Design the collar that locks a needle to the front of a glass syringe. Take the glass's front end as zero, forwards positive.

The glass is 7.7 mm outside, and its scale starts at -6.5, which must stay visible. On its end lies a soft sealing flange, 7.5 mm across and 1.04 mm thick, to be kept squeezed to 1.00 mm; that takes about 250 N. From the flange a 4.75 mm square key runs forward to 5.3, and your piece must stop it turning under 120 N mm. A Luer cone follows, with its tip at 13.3, and must stand at least 2.1 mm past your piece.

The needle hub's two lugs are 7.78 mm across, 2.8 mm wide and 0.8 mm thick. Locked, they lie from 7.7 to 8.5, but a soft hub may go in to 5.3. The thread is ISO 80369-7: roots 8 mm, crests 7 mm, two starts, lead 5 mm, right hand. Pull is 35 N. Users hold this piece while turning the needle. It never touches the sample. 3,000 a year.

It needs a fine internal thread and doesn't meet the sample, so brass C360 is turned from bar and nickel plated.

The glass can't take a metal press fit. A 7.95 mm socket laps it by 5 mm and leaves 0.125 mm a side for epoxy. The bond's 121 mm² carries the 250 N squeeze at 2.1 MPa, and the piece ends 1.5 mm short of the scale.

A 2 mm web presses the sealing flange. Its 4.8 mm square hole, broached through a 4.9 mm pilot, holds the key.

The thread runs from 5.4 to 10.4, so even a soft hub's lugs stay in it. Behind it 2.4 mm is left plain for the tool to run out. Under 35 N the ridges, 0.8 mm wide at the root, see about 8 MPa in shear over the lugs' width.

The collar ends at 11, which leaves the cone 2.3 mm proud. The rear is knurled at 9.8 mm for the fingers, and its edge tapers to 8.3 mm to take in the fillet of epoxy.

The model, in CadQuery:

```python
"""Lock head. Z points forwards from its rear end, which lies 5 mm behind the glass's front end."""

from math import asin, degrees, radians, tan
import cadquery as cq

GLASS_D = 7.7
GLASS_L = 92.5  # the ends lie in the fittings
SOCKET_D = GLASS_D + 0.25  # room for the epoxy and the scatter of the tube
CONE_PROUD = 2.3
WEDGE = 5.6  # cone in the hub when locked, 0.04 tight
ROOT_D, CREST_D, LEAD, STARTS = 8, 7, 5, 2  # right hand
RIDGE_W, FLANK = 0.8, 25  # the thread's ridge at its root
LUG_SPAN = 7.78
LUG_W = 2.8
LUG_T = 0.8
HEAD_L, KNURL_D, COLLAR_D, COLLAR_L = 16, 9.8, 8.8, 7.6
KNURLS, KNURL_DEPTH, KNURL_EDGE, COLLAR_EDGE = 36, 0.25, 0.3, 0.1
SKIRT_L, SKIRT_D = 1.2, 8.3  # takes in the fillet of epoxy
HEAD_SOCKET, WEB_T = 6, 2
SQUARE_AF, WEB_HOLE = 4.8, 4.9  # the square hole in the web, and its pilot
THREAD_IN, THREAD_L = 0.6, 5  # plain mouth and thread; a hub lands on the cone's key before its lugs run out
SPIGOT_L = 6.5
SEAL_GAP = 1
FLOOR_T = 1.5
BUTTON_H = 12.5
ROD_GAP = 6.3
FLANGE_Z = BUTTON_H + ROD_GAP
GLASS_Z = FLANGE_Z + FLOOR_T
ZERO_Z = GLASS_Z + GLASS_L - SPIGOT_L
HEAD_Z = GLASS_Z + GLASS_L + SEAL_GAP - HEAD_SOCKET
CONE_L = HEAD_Z + HEAD_L + CONE_PROUD - ZERO_Z
HUB_Z = ZERO_Z + CONE_L - WEDGE
LUG_CORNER = degrees(asin(LUG_W / LUG_SPAN))
RIDGE_Z = HUB_Z - HEAD_Z + LUG_T + LEAD * LUG_CORNER / 360 + RIDGE_W / 2 - (ROOT_D - LUG_SPAN) / 2 * tan(radians(FLANK))


def make_luer_thread():
    """The ridges of the Luer lock collar, in the head's coordinates."""
    sunk = 0.1  # into the collar's wall
    height, foot = (ROOT_D - CREST_D) / 2 + sunk, RIDGE_W + 2 * sunk * tan(radians(FLANK))
    tip = foot - 2 * height * tan(radians(FLANK))
    start_z = RIDGE_Z - LEAD
    helix = cq.Wire.makeHelix(LEAD, 1.5 * LEAD, ROOT_D / 2, center=cq.Vector(0, 0, start_z))
    ridge = (
        cq.Workplane("XZ")
        .polyline([
            (CREST_D / 2, start_z - tip / 2),
            (CREST_D / 2 + height, start_z - foot / 2),
            (CREST_D / 2 + height, start_z + foot / 2),
            (CREST_D / 2, start_z + tip / 2),
        ])
        .close()
        .sweep(helix, isFrenet=True)
    )
    ridge = ridge.intersect(
        cq.Workplane("XY", origin=(0, 0, HEAD_L - THREAD_IN - THREAD_L))
        .rect(2 * ROOT_D, 2 * ROOT_D)
        .extrude(THREAD_L)
    )
    thread = ridge
    for turn in range(360 // STARTS, 360, 360 // STARTS):
        thread = thread.union(ridge.rotate((0, 0, 0), (0, 0, 1), turn))
    return thread


knurl_top, web_top = HEAD_L - COLLAR_L, HEAD_SOCKET + WEB_T
thread = make_luer_thread()
head = (
    cq.Workplane("XZ")
    .polyline([
        (SOCKET_D / 2, 0), (SKIRT_D / 2, 0), (KNURL_D / 2, SKIRT_L), (KNURL_D / 2, knurl_top - KNURL_EDGE),
        (KNURL_D / 2 - KNURL_EDGE, knurl_top), (COLLAR_D / 2, knurl_top), (COLLAR_D / 2, HEAD_L - COLLAR_EDGE),
        (COLLAR_D / 2 - COLLAR_EDGE, HEAD_L), (ROOT_D / 2, HEAD_L), (ROOT_D / 2, web_top), (WEB_HOLE / 2, web_top),
        (WEB_HOLE / 2, HEAD_SOCKET), (SOCKET_D / 2, HEAD_SOCKET),
    ])
    .close()
    .revolve(360, (0, 0, 0), (0, 1, 0))
)
knurls = (
    cq.Workplane("XY")
    .polarArray(KNURL_D / 2, 180 / KNURLS, 360, KNURLS)
    .polygon(4, 2 * KNURL_DEPTH)
    .extrude(knurl_top)
)
square = cq.Workplane("XY").rect(SQUARE_AF, SQUARE_AF).extrude(web_top)

result = head.cut(knurls).cut(square).union(thread)
```
